The motor that charges a circuit breaker's closing spring is stopped by a limit switch, and this part works the switch from the cam shaft. The shaft is round here, 60.01 mm in diameter, and turns one way only, clockwise seen from the front: from run down it passes dead centre at 180°, rests charged at 187°, and has finished the closing stroke by 333°. The switch must be held pressed from the charged position until then, and be free for the rest of the turn. Its roller, 4 mm wide, stands 52.5 mm to the left of the shaft's axis when free, needs 3.5 mm of press and has 6 mm of travel; its middle runs 8 mm ahead of the drive's front plate. Only the plunger's spring loads the part, over 10,000 turns. Yearly need: 300.

The timing sets the outline. A lobe of 57 mm radius presses the switch by 4.5 mm of its 6 mm and covers 147°, from 186° to 333° of the shaft's turn. It is fully up 1° before the shaft comes to rest on its latch, and lets the motor start again only when the closing stroke is over.

That leaves 1 mm of press to spare. A lobe of 56 mm would give just the 3.5 mm that the switch needs, and a laser-cut edge can lie 0.1 mm or more inside its line. The set screw also takes up the bore's play, which draws the lobe's middle back by 0.05 mm, though its leading end hardly at all. With 56 mm the switch might then not go over, and the motor would run on. The higher lobe reaches the 3.5 mm while the roller is still climbing onto it, and so stops the motor at about 183°, still past dead centre.

Elsewhere the radius is 50 mm, which stands 2.5 mm clear of the free roller. Straight ramps of 12° join the two, so the plunger is lifted and not struck.

The shaft is round at this place, so I bore the cam 60.1 mm and hold it with an M8 set screw. The angle can then be set on the finished drive. The screw sits in the low part of the cam, where it has 20 mm of metal and stays out of the lobe's way.

The load is only a plunger's spring, so I laser-cut S235 plate, 15.88 mm thick, and zinc-plate it. That thickness has room for the screw and is far wider than the switch's roller.

The part in build123d (millimetres):

```python
"""Switch cam. Its lobe switches the motor off just past dead centre, and lets it start again when the closing stroke is over.

It is drawn as it stands when run down, seen from the front: +x points right, +y up. z = 0 is its back, 2.1 ahead of the front plate."""

from math import cos, radians, sin
from build123d import *

BIG_BEARING = (60, 110, 22)
CHARGED = 187
DWELL_TO = 333
SWITCH_BASE, SWITCH_LOBE, SWITCH_RAMP = 50, 57, 12  # the switch cam's radii, and the degrees that each ramp takes; the lobe has 1 of press to spare
SWITCH_BORE, SWITCH_CAM_T = BIG_BEARING[0] + 0.1, 15.88
UP = (Align.CENTER, Align.CENTER, Align.MIN)
CUT = Mode.SUBTRACT


def polar(radius, angle, centre=(0, 0)):
    return centre[0] + radius * cos(radians(angle)), centre[1] + radius * sin(radians(angle))


def rounds(d, z0, z1, places=((0, 0),), on=Plane.XY, mode=Mode.ADD):
    """Round bosses between two heights over a plane."""
    with Locations(*[on.location * Pos(x, y, min(z0, z1)) for x, y in places]):
        Cylinder(d / 2, abs(z1 - z0), align=UP, mode=mode)


def holes(d, z0, z1, places=((0, 0),), on=Plane.XY):
    rounds(d, z0, z1, places, on, CUT)


on, off = 180 + CHARGED - 1, 180 + DWELL_TO
lobe = [polar(SWITCH_LOBE, angle) for angle in (on, (on + off) / 2, off)]
base = [polar(SWITCH_BASE, angle) for angle in (off + SWITCH_RAMP, (on + off) / 2 + 180, on - SWITCH_RAMP)]
with BuildPart() as part:
    with BuildSketch():
        with BuildLine():
            for arc, following in ((lobe, base), (base, lobe)):
                ThreePointArc(*arc)
                Line(arc[-1], following[0])
        make_face()
    extrude(amount=SWITCH_CAM_T)
    holes(SWITCH_BORE, 0, SWITCH_CAM_T)
    holes(8, 0, SWITCH_LOBE, [(0, SWITCH_CAM_T / 2)], Plane.XZ)  # set screw

result = part.part
```
